Please design the upper cover of a small indoor quadcopter. It hides the electronics, gives the toy its face and must glow from lamps on the board inside.

Measure from the middle of the cross axle: x along it, y to the tail, z up. The axle is 2.1 mm thick. The circuit board is 19.8 wide, runs from y −14 to 16.8 and has its top at z 2.8; an aerial wire lies at z 5.0. At the tail a switch knob and a plug must stay reachable, within 5 mm either side of the middle and up to z 4.2.

The frame's top is at z −1.3. Its four arms, 2.9 wide, leave on the diagonals. Three 1.2 mm screws come up through it at (0, −16.3) and (±8.3, 14.4), with tips at z 2.4. Blades sweep above z 10. A lower shell closes the body from beneath; its rim lies at z −2, and at z −4.8 along the sides, from arm to arm. The cover drops on from above. A cage takes knocks. Yearly need: 100,000.

A cover that glows needs a translucent material, and 100,000 a year pays for a mould, so it is moulded PP with a 0.9 mm wall. The roof peaks at about z 8.2, some 2 mm under the blades.

Because it drops on from above, every opening in the rim is open downward: 3.3 mm notches for the arms, a 2.4 mm slot for the axle and a 10.4 mm notch at the tail for knob and plug. Those notches are drafted 4°, since the mould's halves meet there. A skirt on each side hangs down to z −4.7, split by the axle's slot.

Three bosses stand on the frame. Their 0.95 mm pilots let the 1.2 mm screws form their own thread over 3.7 mm, point included, so no inserts are needed. The pilots run on past the screws' tips. A tail boss that filled its whole corner of the cover would put up to 2.7 mm of solid PP beside a 0.9 mm wall, which would sink on the outside and slow the moulding. So these corners are cored out from below to the 0.9 mm wall, and a 2.6 mm boss is left round each pilot. It runs into the tail wall, as a free one would all but touch that wall and give the core a feather edge. Up to 1.7 mm of plastic remains there behind the pilot, and the first mouldings must show whether it marks the outside. Between boss and side wall the core is a tongue of steel, 0.6 mm thick at its root, 0.4 mm at z 3.2, where the shoulder begins to lean in, and only about 0.15 mm at its tip. The rest of the core holds it along its front edge, but it is the mould's weak spot and should be an insert that can be replaced.

The face is a brow of three raised chevrons and a raised bonnet. Two long slots and two windows open the roof.

CAD program (build123d, mm):

```python
"""Canopy."""

import functools
import math
from build123d import *

CAGE_D = 95
MOTOR_SQUARE = 39
ARMS = [-45, -135, 135, 45]         # front left, front right, rear right, rear left
DRAFT, SEAT_DRAFT = 1, 0.6          # where no other is given; on the screw bosses
SEAM = -2                           # where the shells meet, and the underside of the frame's plate
PLATE_T = 0.7
PLATE_TOP = SEAM + PLATE_T
ARM_W = 2.9
ARM_START = 9.5
POD_D = 8.6
WALL, SEAM_GAP = 0.9, 0.1
SHELL_DRAFT, SHUT_DRAFT = 2, 4      # on the walls; on notches, where the mould's halves meet
NOSE = [(0, -19.9, 9.5), (6.6, -16.4, 1)]
CHEEK = (12.8, -12.6, 2.5)
HULL = [(5.5, -15.8, 6), CHEEK, (13, -6, 15), (11.7, 0.8, 15), (11.5, 9.5, 10), (10.6, 22, 1)]
SHOULDER = [(3.7, 0), (4.6, 0.3), (8.4, 4.2)]                  # height, and how far it has drawn in
HOOD = [*NOSE, (8.7, -6.5, 20), (9.6, 1.6, 1), (0, -2, 1)]
BONNET = [(0, -14.6, 0.3), (4.3, -12.4, 0.5), (6.9, 0.6, 0.5), (0, -1.8, 1)]
SPINE = [(0, -2.6, 0.3), (2.7, 1.3, 0.5), (2.3, 22, 0.3)]
TAIL = [(16, -25, 1), (16, 18.7, 1), (5.2, 15.9, 1), (2.6, 16.5, 1)]
ROOF = [(-19.3, 2.4), (-18.4, 4.2), (-17.3, 5.5), (-15.6, 6.6), (-12.5, 7.5), (-7, 7.9), (0, 7.3), (8, 6.5), (24, 5.4)]   # y, z along the middle
ROOF_SIDE = [(0, 0, 0), (3.5, 0.6, 0.08), (7, 1.9, 0.33), (10.5, 2.4, 0.75), (14, 2.5, 1.3)]   # x, how far the brow is swept back, drop
RELIEF = 0.3                        # of the hood, the bonnet and the chevrons
CHEVRONS = [(-16.3, 4.8), (-17.2, 5.2), (-18.1, 5.3)]          # y of the point, half width
CHEVRON_W, CHEVRON_POINT, CHEVRON_SWEEP = 0.5, (1.2, 0.8), 19  # each is a gull's wing with a steeper point
DISH = [(9.6, -10.8, 0.5), (11.8, -8, 3), (11.7, -3, 5), (10.7, 1.2, 0.3), (9.9, 1.2, 0.3), (9.4, -5, 5)]
DISH_DEPTH = 0.25
LONG_SLOT = [(0.9, -7.2, 0.3), (3, -7.2, 1), (4.2, -0.9, 1), (5.8, 0.6, 0.6), (5.9, 4.4, 0.3), (2.9, 0.6, 1), (2.1, -0.6, 1)]
REAR_WINDOW = [(3.9, 9.1, 0.3), (7.2, 9.1, 1), (7.9, 11.8, 0.3), (4.5, 11.8, 1)]
TAIL_FACET = [(2.8, 16.4, 5.6), (9.7, 13.1, 5.2), (10.5, 17, 3.9)]
EAR = [(9.6, 14.4, 0.3), (10.5, 14.4, 0.3), (10.4, 16.9, 0.3), (9.3, 16.7, 0.3)]
EAR_TOP, NUB_AT, NUB_D, NUB_TOP = 5.7, (2.3, 15.6), 1.2, 6.7
SKIRT_BOTTOM, SKIRT_HALF, NOTCH_PLAY = -4.7, 7.8, 0.2
AXLE_SLOT_W, AXLE_SLOT_TOP = 2.4, 1.5
TAIL_NOTCH_W, TAIL_NOTCH_TOP = 10.4, 4.6
TUB_BOTTOM = -12.6
PILOT_D = 0.95
POST_D = 2.6
PILOT_TOPS = [5.2, 3.6, 3.6]        # the canopy's bosses are cored up to its roof
NOSE_SCREW = (0, -16.3)
TAIL_SCREW = (8.3, 14.4)
TAIL_SCREWS = [TAIL_SCREW, (-TAIL_SCREW[0], TAIL_SCREW[1])]
SHELL_SCREWS = [NOSE_SCREW, *TAIL_SCREWS]


def slope(degrees):
    return math.tan(math.radians(degrees))


def mirrored(corners):
    return [(-x, y, r) for x, y, r in reversed(corners)]


def both_sides(half):
    """A symmetric outline from the corners of its +x half."""
    return half + mirrored([corner for corner in half if corner[0]])


def outline(corners, z=0, inset=0):
    """A level sketch through corners (x, y, radius) that run anticlockwise, drawn in by inset."""
    points, arcs = [Vector(x, y) for x, y, _ in corners], []
    for k, (point, (_, _, radius)) in enumerate(zip(points, corners)):
        come, go = (point - points[k - 1]).normalized(), (points[(k + 1) % len(points)] - point).normalized()
        turn = math.atan2(come.cross(go).Z, come.dot(go))
        point += Vector(-come.Y - go.Y, come.X + go.X) * (inset / (1 + come.dot(go)))
        radius = max(radius - math.copysign(1, turn) * inset, 0.15)
        reach = radius * math.tan(abs(turn) / 2)
        arcs.append((point - come * reach, point + go * reach, -math.copysign(radius, turn)))
    with BuildSketch(Plane.XY.offset(z)) as sketch:
        with BuildLine():
            for arc, following in zip(arcs, arcs[1:] + arcs[:1]):
                RadiusArc(*arc)
                Line(arc[1], following[0])
        make_face()
    return sketch.sketch


def prism(corners, z0, z1, draft=DRAFT, inset=0):
    """An outline at z0 that narrows toward z1 by its draft."""
    with BuildPart() as part:
        loft([outline(corners, z0, inset), outline(corners, z1, inset + abs(z1 - z0) * slope(draft))], ruled=True)
    return part.part


def block(x0, x1, y0, y1, z0, z1, draft=DRAFT):
    """A rectangle at z0 that narrows toward z1 by its draft."""
    with BuildPart() as part:
        with BuildSketch(Plane.XY.offset(z0)):
            with Locations(((x0 + x1) / 2, (y0 + y1) / 2)):
                Rectangle(abs(x1 - x0), abs(y1 - y0))
        extrude(amount=z1 - z0, taper=draft)
    return part.part


def post(at, d, z0, z1, draft=DRAFT):
    """A circle at z0 that narrows toward z1 by its draft."""
    with BuildPart() as part:
        with BuildSketch(Plane.XY.offset(z0)):
            with Locations(at):
                Circle(d / 2)
        extrude(amount=z1 - z0, taper=draft)
    return part.part


def under_roof(lift=0, back=0):
    """All that lies under the canopy's crowned top, lifted and moved toward the tail."""
    with BuildPart() as part:
        for x, sweep, drop in [(-x, sweep, drop) for x, sweep, drop in ROOF_SIDE[:0:-1]] + ROOF_SIDE:
            line = [(y + sweep * min(1, max(0, y / ROOF[3][0])) + back, z - drop + lift) for y, z in ROOF]
            with BuildSketch(Plane.YZ.offset(x)):
                with BuildLine():
                    add(Edge.make_spline(line, parameters=[math.dist(ROOF[0], point) for point in ROOF]))
                    Polyline(line[-1], (line[-1][0], TUB_BOTTOM), (line[0][0] - POD_D, TUB_BOTTOM), line[0])
                make_face()
        loft()
    return part.part


def side_inset(z):
    return (z - SEAM) * slope(SHELL_DRAFT)


def hull(wall=0, sink=0):
    """The canopy's sides and sloping shoulders, from the skirt up."""
    levels = [(SKIRT_BOTTOM - bool(wall), 0)] + [(z - sink - wall * 0.55, inset) for z, inset in SHOULDER]
    with BuildPart() as part:
        loft([outline(both_sides(HULL), z, side_inset(z) + inset + wall) for z, inset in levels], ruled=True)
    return part.part


def upright(corners, wall=0):
    """An outline at the seam, drafted from the skirt to above the roof."""
    low = SKIRT_BOTTOM - bool(wall)
    return prism(corners, low, SHOULDER[-1][0] + 1, SHELL_DRAFT, side_inset(low) + wall)


def tail_facets(sink=0):
    """What is sliced off the two rear corners of the roof."""
    a, b, c = (Vector(point) - Vector(0, 0, sink) for point in TAIL_FACET)
    with BuildPart() as part:
        with BuildSketch(Plane(c, z_dir=(b - a).cross(c - a))):
            Circle(POD_D)
        extrude(amount=POD_D)
        add(block(a.X, CAGE_D, 0, CAGE_D, 0, CAGE_D, 0), mode=Mode.INTERSECT)
        mirror(about=Plane.YZ)
    return part.part


def panel(corners, lift, back=0, wall=0):
    """A patch of the roof that stands proud."""
    with BuildPart() as part:
        add(prism(corners, SHOULDER[0][0] - 1, SHOULDER[-1][0] + 1, SHELL_DRAFT, wall))
        add(under_roof(lift, back), mode=Mode.INTERSECT)
    return part.part


def canopy_body(wall=0):
    """Hull and hood; with wall, the room inside them."""
    with BuildPart() as hood:
        add(upright(both_sides(HOOD), wall))
        add(under_roof(-wall, wall * 0.55), mode=Mode.INTERSECT)
    with BuildPart() as part:
        add(hull(wall))
        add(under_roof(-RELIEF - wall, RELIEF + wall * 0.55), mode=Mode.INTERSECT)
        add(tail_facets(wall), mode=Mode.SUBTRACT)
        add(hood.part)
        if not wall:
            add(panel(both_sides(SPINE), RELIEF / 2))
        add(upright(both_sides(TAIL), wall), mode=Mode.INTERSECT)
    return part.part


@functools.cache
def canopy_skin():
    """The canopy as one solid, with the bonnet, the brow's chevrons, a dish in each cheek, two ears and two nubs."""
    with BuildPart() as dishes:
        for corners in (DISH, mirrored(DISH)):
            add(prism(corners, SHOULDER[-1][0], SHOULDER[1][0] - DISH_DEPTH, SHELL_DRAFT))
        add(hull(sink=DISH_DEPTH), mode=Mode.SUBTRACT)
    with BuildPart() as skin:
        add(canopy_body())
        add(dishes.part, mode=Mode.SUBTRACT)
        add(panel(both_sides(BONNET), RELIEF))
        for y, half in CHEVRONS:
            x, knee = CHEVRON_POINT[0], y + CHEVRON_POINT[1]
            front = [(0, y, 0.3), (x, knee, 2), (half, knee + (half - x) * slope(CHEVRON_SWEEP), 0.2)]
            back = [(x, y + CHEVRON_W, r) for x, y, r in reversed(front)]
            add(panel(both_sides(front + back), RELIEF * 0.7, -RELIEF / 2, -RELIEF / 2))
        for side, corners in ((1, EAR), (-1, mirrored(EAR))):
            add(prism(corners, SHOULDER[0][0] - 1, EAR_TOP, SHELL_DRAFT))
            with BuildPart(mode=Mode.PRIVATE) as nub:
                add(post((side * NUB_AT[0], NUB_AT[1]), NUB_D, NUB_TOP - NUB_D, NUB_TOP, 2 * SHELL_DRAFT))
                fillet(nub.edges().sort_by(Axis.Z)[-1], NUB_D / 3)
            add(nub.part)
    return skin.part


@functools.cache
def canopy_notches():
    """What is cut from the canopy's rim: all but two skirts up to the seam, and notches for the arms, the axle and the board's tail."""
    low, far = SKIRT_BOTTOM - 1, 1.5 * MOTOR_SQUARE
    with BuildPart() as notches:
        for side in (-1, 1):
            add(block(-far, far, side * SKIRT_HALF, side * far, SEAM + SEAM_GAP, low, -SHUT_DRAFT))
        with PolarLocations(0, len(ARMS), ARMS[0]):
            add(block(ARM_START, far, -ARM_W / 2 - NOTCH_PLAY, ARM_W / 2 + NOTCH_PLAY, PLATE_TOP + SEAM_GAP, low, -SHUT_DRAFT))
        add(block(-far, far, -AXLE_SLOT_W / 2, AXLE_SLOT_W / 2, AXLE_SLOT_TOP, low, -SHUT_DRAFT))
        add(block(-TAIL_NOTCH_W / 2, TAIL_NOTCH_W / 2, TAIL_SCREW[1], far, TAIL_NOTCH_TOP, low, -SHUT_DRAFT))
    return notches.part


@functools.cache
def canopy_hollow():
    """The room inside the canopy, the notches in its rim and the slots in its roof, less the three screw bosses."""
    with BuildPart() as hollow:
        add(canopy_body(WALL))
        add(canopy_notches())
        for corners in (LONG_SLOT, REAR_WINDOW, mirrored(LONG_SLOT), mirrored(REAR_WINDOW)):
            add(prism(corners, SHOULDER[0][0], SHOULDER[-1][0] + 1, 0))
        half, top = POST_D / 2, SHOULDER[-1][0]
        x, y = NOSE_SCREW
        add(prism(both_sides([(half, y - POST_D, 0.3), (half, y + half, half - 0.1)]), PLATE_TOP, top, -SEAT_DRAFT), mode=Mode.SUBTRACT)
        x, y = TAIL_SCREW
        # A tail boss runs back into the tail wall; its outer side leans in, to leave room for the core beside the side wall
        boss = [(x - half, y - half, half - 0.1), (x + half, y - half, half - 0.1), (x + half, y + half / 2, half), (x, y + POST_D, 0.3), (x - half, y + POST_D, 0.3)]
        for corners in (boss, mirrored(boss)):
            add(prism(corners, PLATE_TOP, top, -SEAT_DRAFT), mode=Mode.SUBTRACT)
        for at, top in zip(SHELL_SCREWS, PILOT_TOPS):
            add(post(at, PILOT_D, PLATE_TOP, top, 0))
    return hollow.part


@functools.cache
def make_canopy():
    with BuildPart() as canopy:
        add(canopy_skin())
        add(canopy_hollow(), mode=Mode.SUBTRACT)
    return canopy.part


result = make_canopy()
```
